- Job: ties the two horizontal frame plates of a spraying drone together and carries load from the arm clamps to a landing-gear beam.
- Datum: the aircraft's centre, x along the fuselage, y across.
- Plates: inner faces 60 mm apart. Each has 4.5 mm holes for M4 screws at x = 116, 186 and 204, all at y = 61.5. The screws go in from outside; nobody can reach inside once the frame is closed.
- Beam: under the lower plate, centred on x = 195.
- Room: an arm tube passes just inboard of x = 100. Connector flanges reach y = 50. The upper plate ends near x = 212.
- Load: 830 N upward from the beam in a hard landing on one side, held at the clamp end.
- Wet, outdoor use; every gram is flown.
- 800 a year.

Both plates must be screwed on from outside, so the part needs its own captive threads against each plate. A channel does this: its back carries the shear and its two flanges lie on the plates. I laser-cut it from 1.5 mm 5052, which folds well at a 2 mm inner radius, and bend it on the brake.

It is 60 mm high and runs from x = 101 to 211, with its back at y = 52, clear of the connectors. The flanges are 17 mm wide. Each has three 5.4 mm holes for self-clinching M4 nuts, pressed in after anodising.

The landing load bends it by 830 N × 79 mm = 66 N m at the screws nearest the clamp. With the nut holes taken out, the stress there is about 39 MPa. That leaves room for two 30 mm lightening holes on the neutral axis, at x = 131 and 173.

The model, in build123d:

```python
"""Frame web. Drawn lying on its back: y here is the brief's x, counted from the aircraft's centre, and z runs across, from the back at the brief's y = 52."""

from build123d import *

ARM_Z = 425
CLINCH_HOLE = 5.4
SHEET_T, SHEET_R = 1.5, 2  # bent pieces: thickness and inner radius
CLAMP_BELOW = 32
CLAMP_ABOVE = 28
FLOOR_Z = ARM_Z - CLAMP_BELOW  # top of the lower plate
CEILING_Z = ARM_Z + CLAMP_ABOVE
WEB_FROM, WEB_TO, WEB_Y, WEB_FLANGE = 101, 211, 52, 17  # four channels between the plates carry the load from the arms' clamps to the cross beams
WEB_SCREW_XS, WEB_SCREW_Y, WEB_WINDOW_XS, WEB_WINDOW_D = (116, 186, 204), 61.5, (131, 173), 30


def channel(width, height, plane, thick=SHEET_T, radius=SHEET_R):
    """A U of bent sheet, its web's outside on the plane's first axis and its legs rising."""
    with BuildSketch() as flat:
        RectangleRounded(width, 3 * height, radius + thick, align=(Align.CENTER, Align.MIN))
        with Locations((0, thick)):
            RectangleRounded(width - 2 * thick, 3 * height, radius, align=(Align.CENTER, Align.MIN), mode=Mode.SUBTRACT)
        Rectangle(width, height, align=(Align.CENTER, Align.MIN), mode=Mode.INTERSECT)
    return plane * flat.sketch


with BuildPart() as web:
    extrude(channel(CEILING_Z - FLOOR_Z, WEB_FLANGE, Plane.XZ.offset(-WEB_TO)), WEB_TO - WEB_FROM)
    with Locations(*[(0, y) for y in WEB_WINDOW_XS]):
        Hole(WEB_WINDOW_D / 2)
    with Locations(*[Location((0, y, WEB_SCREW_Y - WEB_Y), (0, 90, 0)) for y in WEB_SCREW_XS]):
        Hole(CLINCH_HOLE / 2)

result = web.part
```
